We need the rear half of the round cover over a robot's base, 300 a year. It keeps spatter and hands away from turning parts and carries no load. Heights are from the base's underside; x points forward from the turning axis.

The front half is already set. It ends on both sides in a flat strip, 16 mm wide and centred on x = 0, with its outer face at y = ±219.5. Behind each strip stand two M6 threaded posts, at heights 106 and 285, and their screws pass through both halves.

A fixed flange tops out at 20, and a turning disc starts at 378. Everything else inside stays within a radius of 217.5. Outside, one of the bolts that hold the robot down stands on the flange, 246 straight behind the axis; its head is 30 across and reaches up to 38. At the rear a connector housing, 156 wide and from 120 to 330 high, sticks out through the cover. The cover must come off without disturbing that housing.

The cover bears nothing, so 1.5 mm DC01 sheet is enough: laser-cut flat, about 724 mm long, then rolled to a half round of 219.5 inside radius. Each end runs on straight for 16 mm and lies over the front half's strip, so one screw clamps both sheets to its post. The holes are 7 mm for M6, which leaves some room for the error of rolling.

It stands from 23 to 374, 3 mm clear of the flange and 4 mm below the turning disc. The rear window spans 22° to each side and runs from 118 to 332. That leaves about 4 mm beside the connector housing and 2 mm above and below it, so the sheet clears the housing on its way off rearward.

With a plain lower edge it would not come off while the robot is bolted down. The rear bolt's head stands 2 mm behind the sheet and reaches 15 mm above that edge, and the window lets the sheet rise by only 2 mm. So the lower edge has a notch at the middle of the rear, 36 mm wide and 18 mm high, which passes the head with 3 mm to spare at the sides and above. With the cover on, the head itself fills most of the notch.

CAD program (CadQuery, mm):

```python
"""Rear shroud. It is drawn round +x; to place it, turn it half round about z, then move it 8 mm rearward from the turning axis. Heights are the brief's."""

import math
import cadquery as cq


def polar(radius, degrees):
    return radius * math.cos(math.radians(degrees)), radius * math.sin(math.radians(degrees))


SHROUD_R, SHROUD_THICK, SHROUD_Z, SHROUD_LAP, SHROUD_HOLE, SHROUD_SCREW_Z = 218, 1.5, (23, 374), 16, 7, (106, 285)
BOX_Z = (120, 330)


def shroud(radius):
    """Half of the drum, round +x, with a straight lap at each seam."""
    outer = radius + SHROUD_THICK
    shell = (
        cq.Workplane("XY", origin=(0, 0, SHROUD_Z[0]))
        .moveTo(-SHROUD_LAP, -outer)
        .lineTo(0, -outer)
        .threePointArc((outer, 0), (0, outer))
        .lineTo(-SHROUD_LAP, outer)
        .lineTo(-SHROUD_LAP, radius)
        .lineTo(0, radius)
        .threePointArc((radius, 0), (0, -radius))
        .lineTo(-SHROUD_LAP, -radius)
        .close()
        .extrude(SHROUD_Z[1] - SHROUD_Z[0])
    )
    holes = (
        cq.Workplane("XZ")
        .pushPoints([(-SHROUD_LAP / 2, z) for z in SHROUD_SCREW_Z])
        .circle(SHROUD_HOLE / 2)
        .extrude(radius + 5, both=True)
    )
    return shell.cut(holes)


SHROUD_WINDOW = (22, BOX_Z[0] - 2, BOX_Z[1] + 2)  # half its angle, bottom, top
SHROUD_NOTCH = (36, 18)  # wide, high; it passes the rear bolt's head as the sheet is drawn off

half, bottom, top = SHROUD_WINDOW
window = (
    cq.Workplane("XY", origin=(0, 0, bottom))
    .polyline([(0, 0), polar(300, -half), polar(300, half)])
    .close()
    .extrude(top - bottom)
)
notch = cq.Workplane("XY").box(300, SHROUD_NOTCH[0], SHROUD_Z[0] + SHROUD_NOTCH[1], centered=(False, True, False))

result = shroud(SHROUD_R + SHROUD_THICK).cut(window).cut(notch)
```
